Three upright crank shafts make a rack orbit at up to 1,200 rpm. This part holds their lower ends on the sheet floor of the case, and its weight steadies the case: at least 2.5 kg is wanted, as low as possible.

Datum: midway between the two front shafts, x to the right, y to the rear, z up from the floor, in mm.
- Shafts at (-45, 0), (45, 0) and (0, 130), parallel.
- Each runs in two stacked 608 bearings, 22 outside and 7 wide, put in from above.
- Under the lower bearing a 12 mm washer and a screw head turn, together 3.2 high.
- Load: 58 N, turning with the shaft, at z 56; one shaft may take it all.
- Floor: clearance holes for M5 screws from below at (±58, -18) and (±20, 144).
- Room: x ±90, y -50 to 180; a pulley's hub, 18 across, turns above z 21.5.
- 300 a year.

Weight and bearing seats go together in one steel plate, 20 mm thick. It comes to about 3 kg; the same plate in aluminium would be about 1 kg and miss the 2.5 asked for.

The outline is laser-cut: 140 mm wide round the front shafts and tapering to 60 mm behind the rear one. All three seats are then bored in one set-up, which keeps the shafts parallel and at their pitch.

Each seat is 21.99 mm across for a light press fit and 14 mm deep, for both bearings. An 18 mm hole goes on through the last 6 mm. It leaves a 2 mm shoulder under the outer ring only, and room for the turning washer and screw head.

Two M4 threads stand 14.2 mm from each shaft's centre, so that screw heads overlap the upper ring's edge and keep it down. Four M5 threads take the floor screws. Zinc plating leaves the seats bare.

CAD program (CadQuery, mm):

```python
"""Base. Ballast and lower bearing housing in one.

Here the front shafts stand at y = 76, and z = 0 is the plate's top, 20 mm above the floor.
"""

import cadquery as cq

THROW, PINS = 1, [(45, 75), (-45, 75), (0, 205)]  # the crank pins; the first is driven
SHAFTS = [(x, y + THROW) for x, y in PINS]
BASE_T, BASE_SCREWS = 20, [(x * s, y) for x, y in ((58, 58), (20, 220)) for s in (-1, 1)]
MAIN_BEARING = (8, 22, 7)
KEEPER_X = 14.2
MAIN_SEAT = MAIN_BEARING[1] - 0.01
MAIN_THROUGH = 18
KEEPER_DEPTH = 9.5
THREADS = {3: 0.5, 4: 0.7, 5: 0.8}


def turned(*points):
    """A solid of revolution about z, from (radius, z) points."""
    return cq.Workplane("XZ").polyline(points).close().revolve(360, (0, 0), (0, 1))


def drilled(d, depth):
    return turned((0, 0), (0, -depth - 0.3 * d), (d / 2, -depth), (d / 2, 0))


def tapped(d, depth):
    """A blind thread, drilled two pitches deeper."""
    thread = turned((0, 0), (0, -depth), (d / 2, -depth), (d / 2, 0))
    return drilled(d - THREADS[d], depth + 2 * THREADS[d]).union(thread)


def keepers(places):
    return [(x + s * KEEPER_X, y) for x, y in places for s in (-1, 1)]


keeper_hole = tapped(4, KEEPER_DEPTH).val()
keeper_holes = (
    cq.Workplane("XY")
    .pushPoints(keepers(SHAFTS))
    .eachpoint(lambda loc: keeper_hole.moved(loc))
)

base = (
    cq.Workplane("XY")
    .polyline([(-70, 48), (70, 48), (70, 110), (30, 230), (-30, 230), (-70, 110)])
    .close()
    .extrude(-BASE_T)
    .edges("|Z")
    .fillet(12)
    .faces(">Z")
    .workplane(origin=(0, 0, 0))
    .pushPoints(SHAFTS)
    .cboreHole(MAIN_THROUGH, MAIN_SEAT, 2 * MAIN_BEARING[2])
    .pushPoints(BASE_SCREWS)
    .hole(5)
    .cut(keeper_holes)
)

result = base
```
